- What it does: closes a small strain wave reducer in a robot's forearm, carries its input shaft and gives the motor's bridge a footing.
- Datum: outer face of the reducer's fixed ring, z = 0, z toward the motor.
- Fixed ring: 40 across, held by six M2.5 screws on a 35 circle at 30°, 90° and so on. They pass through cap and ring into the housing.
- Housing: bore 40, outside 46, its rim at z = 2.
- Turning parts inside: 27.7 across at the ring, and a hub of 12.5 up to z = 3.6.
- Input bearings: two flanged, 6 x 12 x 4, flange 0.8, filling z = 4.8 to 12.8 with their flanges outward. The shaft's screw must clamp only the inner rings.
- Motor bridge: stands at z = 12 on three M2.5 at 120, 180 and 240° on the same circle, and slides 1 mm to tension the belt.
- Four a year.

The input shaft has to run true to the reducer, so the pilot and the bearing bore are both turned, and each is held to grade 6. The material is 7075-T6, as the bridge's M2.5 threads are cut straight into it.

The pilot is 39.99 across and 2.5 long. The rim stands 2 above the ring, so a 0.5 gap stays under the cap's flange and the screws clamp the ring, not the housing.

The two bearings leave 6.4 between their flanges. I make the web 6.25, and the 0.15 of end play lets the shaft's screw clamp the inner rings without squeezing the outer ones. A 29 mm room clears the turning parts.

The six screw heads are sunk 4 mm, 1.5 more than their height, so that the bridge's foot slides over them. Its own three threads stand between them.

The part in FreeCAD (millimetres):

```python
"""Roll cap. Here z = 0 is the seat of the fixed ring (the circular spline), 5 below its outer face, which is the brief's datum."""

import math
import FreeCAD as App
import Part
from FreeCAD import Vector

PITCH = {1.6: 0.35, 2: 0.4, 2.5: 0.45, 3: 0.5, 4: 0.7, 5: 0.8, 6: 1, 8: 1.25, 12: 1.75}
CBORE = {1.6: 3.5, 2: 4.4, 2.5: 5, 3: 6, 4: 8, 5: 10, 6: 11}
LEAD = 0.4  # lead-in chamfer
SNUG = 0.01  # play of a reducer's pilot, and of a bearing ring that slides


class GEAR11:
    od, w, pcd, m, screws, pd, proud = 40, 5, 35, 2.5, 6, 27.94, 3.6


class MF126:
    od, w, rim_t = 12, 4, 0.8


RIM_T = MF126.rim_t
PAIR = 2 * MF126.w  # each input shaft runs in two flanged bearings
END_PLAY = 0.15  # of the web between their flanges, so that the pulley's screw clamps the inner rings only
COLLAR = 1.2


def ring(pcd, angles):
    return [(pcd / 2 * math.cos(math.radians(a)), pcd / 2 * math.sin(math.radians(a))) for a in angles]


def spline_screws(g, first=0):
    return ring(g.pcd, range(first, first + 360, 360 // g.screws))


def drill(shape, d, z0, z1, spots):
    return shape.cut([Part.makeCylinder(d / 2, abs(z1 - z0), Vector(x, y, min(z0, z1))) for x, y in spots])


def tap(shape, m, z, depth, spots):
    """A blind thread from z, and its core hole two pitches further."""
    shape = drill(shape, m, z, z + depth, spots)
    return drill(shape, m - PITCH[m], z + depth, z + depth + math.copysign(2 * PITCH[m], depth), spots)


def turned(*corners):
    """Revolves corners (diameter, z) about Z; a third size chamfers that corner."""
    points, outline = [Vector(c[0] / 2, 0, c[1]) for c in corners], []
    for k, (c, p) in enumerate(zip(corners, points)):
        if len(c) > 2:
            for q in (points[k - 1], points[(k + 1) % len(points)]):
                outline.append(p + (q - p).normalize() * c[2])
        else:
            outline.append(p)
    section = Part.Face(Part.makePolygon(outline + [outline[0]]))
    return section.revolve(Vector(0, 0, 0), Vector(0, 0, 1), 360)


BRIDGE_SCREWS, CAP_SINK = (120, 180, 240), 4

g, bore = GEAR11, MF126.od
input_z = g.w + g.proud + COLLAR  # where the input bearings begin, above the circular spline's seat
web, top = input_z + RIM_T + END_PLAY, input_z + PAIR - RIM_T  # the two faces between their flanges
room = round(g.pd) + 1

cap = turned(
    (room, g.w),
    (g.od - SNUG, g.w, LEAD),
    (g.od - SNUG, g.w + 2.5),
    (g.od + 6, g.w + 2.5),
    (g.od + 6, top, LEAD),
    (bore, top, 0.2),
    (bore, web, 0.2),
    (room, web),
)
cap = drill(cap, g.m + 0.2, g.w, top, spline_screws(g, 30))
cap = drill(cap, CBORE[g.m], top - CAP_SINK, top, spline_screws(g, 30))
cap = tap(cap, g.m, top, -8, ring(g.pcd, BRIDGE_SCREWS))

result = cap
Part.show(result)
```
